- Smooths the flow round the port bow of a towed sonar body at 4 knots, and covers a splice box that has to be reached for service.
- Datum: centre line, front of the rim, underside of the runners (x to port, y aft, z up).
- Front fixing: a steel strap, its face at y 116, with M6 threads at x 28, z 150 and 215.
- Rear fixing: a welded rib, its outer face at x 376, with M6 threads at y 781, z 172 and 340. Its place can be a few millimetres out.
- Screws: M6 with button heads, on washers 18 mm across.
- The next panel starts at y 801; the rim's underside is at z 370.
- A tow bracket passes through the front above z 260, out to x 88.
- The splice box's screws reach x 368.
- Sun on deck, cold seawater below. Two a year.

At 4 knots the flow presses with about 2.2 kPa, or some 160 N on the front, so a 4 mm ABS sheet is enough. It is cut flat and bent hot to one 300 mm sweep; a single bend needs only a simple former, which suits two a year. The sheet lies on strap and rib, and clears the splice box's screws by about 8 mm.

Above z 254 the front is cut away to x 142, so the tow bracket passes through with 6 mm below it.

The front holes are round and fix the position. At the rib they are slots, 14 x 9 mm, which leave an M6 screw 4 mm each way along the body. That takes up the rib's scatter and the sheet's growth in the sun, about 2 mm for 30 degrees. The next panel, 778 mm long, grows about 1 mm forward in the same sun, so with a gap of 2 mm the two edges would meet and press by about 1 mm. The sheet therefore ends at y 797, which gives a gap of 4 mm, keeps about 1 mm of it open in the sun and leaves 9 mm of sheet behind the slots. Four screws free the fairing for service.

CAD program (build123d, mm):

```python
"""Port bow fairing."""

from collections import namedtuple
from math import radians, tan
from build123d import *

UP = (0, 0, 1)
AFT = (0, 1, 0)
LOW = (Align.CENTER, Align.CENTER, Align.MIN)
HALF_W = 390
POST_X = 376
RIB_YS = (800, 1580, 2230)
PANEL_T = 4
PANEL_TOP_Z = 368
PANEL_GAP = 2
PANEL_SCREW_Y = 19
PANEL_SCREW_ZS = (172, 222, 340)
PANEL_SLOT = (14, 9)  # under each washer, for the welded ribs' scatter and the plastic's growth
FAIRING_Y, FAIRING_R, FAIRING_Z, FAIRING_EDGE_X = 112, 300, 126, 10
FAIRING_NOTCH_Z, FAIRING_NOTCH_ANGLE = 254, 12  # round the tow bracket, so far into the sweep
FAIRING_GAP = 4  # to the next panel; both grow into it in the sun
STRAP_SCREW_X = 28
STRAP_SCREW_ZS = (150, 215)
CLEAR = {3: 3.4, 4: 4.5, 5: 5.5, 6: 6.6, 8: 9, 10: 11}


def place(x=0, y=0, z=0, way=UP, across=None):
    """A location whose z axis points the given way."""
    return Plane(origin=(x, y, z), z_dir=way, x_dir=across).location


Drilling = namedtuple("Drilling", "at into d depth pitch blind reamed", defaults=(0, False, False))


def plain(at, into, d, depth, blind=False, reamed=False):
    return Drilling(at, into, d, depth, 0, blind, reamed)


def core_of(hole):
    """Diameter and depth of the drill; a blind thread is drilled three pitches deeper."""
    return (round(hole.d - hole.pitch, 1) if hole.pitch else hole.d), hole.depth + 3 * hole.pitch * hole.blind


def drill(holes):
    """Takes these holes out of the part being built."""
    for hole in holes:
        with Locations(place(*hole.at, way=hole.into)):
            Cylinder(hole.d / 2, hole.depth, align=LOW, mode=Mode.SUBTRACT)
            if hole.pitch and hole.blind:
                d, depth = core_of(hole)
                Cylinder(d / 2, depth, align=LOW, mode=Mode.SUBTRACT)


def fairing_holes(side):
    return [plain((side * STRAP_SCREW_X, FAIRING_Y, z), AFT, CLEAR[6], PANEL_T) for z in STRAP_SCREW_ZS]


FAIRING_SLOTS = [(RIB_YS[0] - PANEL_SCREW_Y, z) for z in PANEL_SCREW_ZS[::2]]
FAIRING_X, FAIRING_END_Y = POST_X + PANEL_T, RIB_YS[0] + PANEL_GAP / 2 - FAIRING_GAP
side = 1

with BuildPart() as fairing:
    with BuildSketch(Plane.XY.offset(FAIRING_Z)):
        with BuildLine():
            skins = [[(side * FAIRING_EDGE_X, FAIRING_Y + t), (side * (FAIRING_X - t), FAIRING_Y + t), (side * (FAIRING_X - t), FAIRING_END_Y)] for t in (0, PANEL_T)]
            FilletPolyline(*skins[0], radius=FAIRING_R)
            FilletPolyline(*skins[1], radius=FAIRING_R - PANEL_T)
            Line(skins[0][0], skins[1][0])
            Line(skins[0][-1], skins[1][-1])
        make_face()
    extrude(amount=PANEL_TOP_Z - FAIRING_Z, dir=UP)
    with BuildSketch(Plane.XY.offset(FAIRING_NOTCH_Z)):
        x, y = FAIRING_X - FAIRING_R, FAIRING_Y + FAIRING_R  # the middle of the sweep
        Polygon(*[(0, 0), (side * (x + y * tan(radians(FAIRING_NOTCH_ANGLE))), 0), (side * x, y), (0, y)][::side], align=None)
    extrude(amount=PANEL_TOP_Z - FAIRING_NOTCH_Z, dir=UP, mode=Mode.SUBTRACT)
    with BuildSketch(Plane.YZ):
        with Locations(*FAIRING_SLOTS):
            SlotOverall(*PANEL_SLOT)
    extrude(amount=side * HALF_W, mode=Mode.SUBTRACT)
    drill(fairing_holes(side))

result = fairing.part
```
